When the shock absorber bottoms, a foam bump stop on its rod is crushed against a lock nut that is much smaller than the foam. Please design the piece between them, which must support the foam's base and keep it from spreading.

Datum is the nut's upper face. The nut is 21 mm across flats, on an M14 rod thread. The rod begins to widen from 14 to 16 mm at 3.5 mm above the datum. The foam's base is 40 mm across, with its edge rounded to 3.5 mm. A plastic sleeve round it leaves 53 mm. In the hardest landing the damper's flat end comes down to 12 mm above the datum and must not strike your piece.

The foam then presses with 6.5 kN. The piece need not be clamped. Water and mud get in. We build 20,000 a year.

A flat washer is the obvious answer, and it fails. The foam's load outside the nut tips the ring with about 5.1 N m per radian of its circumference. A flat 2 mm ring, 40 mm across, would see 5,100 / (12.9 x 2² / 6) = 593 MPa, far beyond S355. Turning the edge up into a wall makes the section stand 10 mm high, and the same sum gives about 105 MPa. The wall also holds the foam in.

Those 105 MPa are for the whole section turning as one. The floor, which carries the moment out to the wall, works much harder. Where the corner begins, 17 mm from the axis, it bears up to 5,100 / 17 = 300 N mm on each millimetre. Its surface may yield, from 355 x 2² / 6 = 237, but it folds only at 355 x 2² / 4 = 355. So 2 mm holds with little to spare, and the strip must not be thinner.

So it is a cup, blanked and drawn from 2 mm S355 strip, then tumbled and zinc plated. It is 46 mm outside, which leaves 42 mm inside for the 40 mm foam and clears the sleeve. The 10 mm height stays 2 mm short of the damper's end. The inner corner radius is 4 mm, twice the thickness, so that the steel draws without tearing. The 14.2 mm hole slips over the thread, and the widening rod above keeps the cup near its nut.

The model, in FreeCAD:

```python
"""Bump cup."""

import FreeCAD as App
import Part
from FreeCAD import Vector

LOOSE = 0.2
END_D = 14
CUP_D, CUP_T, CUP_H, CUP_R = 46, 2, 10, 4
CUP_HOLE = END_D + LOOSE


def cup_form(d, z, radius, top=CUP_H):
    body = Part.makeCylinder(d / 2, top - z, Vector(0, 0, z))
    bottom = [e for e in body.Edges if e.BoundBox.ZMax < z + 0.01]
    return body.makeFillet(radius, bottom)


cup = (
    cup_form(CUP_D, 0, CUP_R + CUP_T)
    .cut(cup_form(CUP_D - 2 * CUP_T, CUP_T, CUP_R))
    .cut(Part.makeCylinder(CUP_HOLE / 2, CUP_H))
)

result = cup
Part.show(result)
```
